Design the front cross member of a welded pallet that carries steel sheet into a laser cutter.

Datum: the pallet's centreline and underside. Two side members, hollow section 80 wide, 100 high and 4 thick, run back from it; their outer faces lie 963 mm either side of the centreline, and they stand on the datum plane. Four upright plates, 4 thick and 80 high, also end against its rear face, at 220 and 660 mm either side. They bring it about 900 N in all from a full load of 600 kg.

The sheet lies 114 mm above the underside and may overhang this member, so stay below 110 mm. Spatter and slag fall on it. We build 400 a year.

Strength hardly matters here. With 900 N shared by four plates, the bending moment at mid-span is about 220 N m. What matters is a square, easily welded corner with the side members.

So I use the same 80 x 100 x 4 hollow section in S235, sawn square to 1926 mm. It reaches both outer faces of the sides, which butt against its rear wall and are welded around their ends. Top and bottom come flush without notches or mitres.

The section modulus, with the tube's rounded corners, is 37.9 cm³, so the stress is under 6 MPa. A smaller tube would carry the load but leave steps at the corners and need a second stock size. The top lies 100 mm up, 14 mm under the sheet. The ends stay open, and there are no holes.

The model, in FreeCAD:

```python
"""Pallet front. The origin is the middle of the tube, on the pallet's centreline and 50 above its underside."""

import FreeCAD as App
import Part
from FreeCAD import Vector

PALLET_HALF = 963
PALLET_TUBE = (80, 100, 4)


def along(w, h, r, half):
    """A bar along x, centred on the origin, with its long edges rounded."""
    bar = Part.makeBox(2 * half, w, h, Vector(-half, -w / 2, -h / 2))
    return bar.makeFillet(r, [e for e in bar.Edges if abs(e.CenterOfMass.x) < 1e-4])


def tube(section, half):
    """A hollow section along x; its width and height lie on y and z."""
    w, h, wall = section
    outer = along(w, h, 2 * wall, half)
    inner = along(w - 2 * wall, h - 2 * wall, wall, half)
    return outer.cut(inner)


result = tube(PALLET_TUBE, PALLET_HALF)
Part.show(result)
```
